This piece focuses a laser module by moving its collimating lens. Datum: front face of the module's body; distances are to the rear unless stated.

- Body: internal thread M7 × 0.5, from the face to 4.6 mm deep.
- Lens: 4.95 mm in diameter, 1.5 mm thick. Its front has a dome, 2.5 mm across and 0.4 mm high. The flat round the dome must sit at 0.6 mm, adjustable by 0.5 mm each way.
- A spring, 4.7 mm in diameter, presses the lens forward with about 2 N and must stay centred on it.
- In front, a cap with a 6.5 mm bore has to turn on this piece until it is glued. A second lens in the cap begins 3.6 mm ahead of the datum and must not be touched.
- Beam: trimmed to less than 3 mm across.
- Focus is set from the front, once, then glued.
- 3,000 pieces yearly.

Focusing needs a thread that runs true to the lens seat, so both are turned in one chucking from C360 brass. Half a millimetre of pitch makes one turn worth 0.5 mm, the whole travel to either side.

The thread is 2.4 mm long and starts 0.5 mm inside the body, so it stays fully engaged at the front end of its travel. Ahead of it a plain spigot, 6.45 mm in diameter and 3.4 mm long, carries the cap with 0.05 mm of clearance. The spigot stands out 2.9 mm, or 3.4 mm at most, and stays 0.2 mm clear of the second lens.

The lens drops from behind into a 5 mm seat, 2.3 mm deep. The 0.8 mm left behind the lens keeps the spring centred. The 2.7 mm aperture trims the beam and lets the dome through with 0.1 mm all round.

A slot 1 mm wide and 0.4 mm deep across the front takes a screwdriver.

The model, in CadQuery:

```python
"""Lens carrier. z = 0 is the spigot's front end, 2.9 mm ahead of the body's front face, and z runs to the rear.

CARRIER_AT and LENS_AT are measured back from the cap's front face, 5.6 mm ahead of the body's.
"""

import cadquery as cq

MODULE_EDGE = 0.3
FOCUS_D = 7
CARRIER_AT, CARRIER_L, APERTURE_D, SLOT_W, SLOT_DEPTH = 2.7, 5.8, 2.7, 1, 0.4
SPIGOT_D, SPIGOT_L = 6.45, 3.4  # the cap turns freely on this end of the carrier until it is glued
LENS_AT = 6.2
LENS_SEAT_D = 5

carrier = (
    cq.Workplane("XY")
    .circle(SPIGOT_D / 2)
    .extrude(SPIGOT_L)
    .faces(">Z")
    .workplane()
    .circle(FOCUS_D / 2)
    .extrude(CARRIER_L - SPIGOT_L)
    .faces("<Z or >Z")
    .edges()
    .chamfer(MODULE_EDGE)
    .faces(">Z")
    .workplane()
    .cboreHole(APERTURE_D, LENS_SEAT_D, CARRIER_AT + CARRIER_L - LENS_AT)
)
slot = cq.Workplane("XY").box(2 * FOCUS_D, SLOT_W, SLOT_DEPTH, centered=(True, True, False))

result = carrier.cut(slot)
```
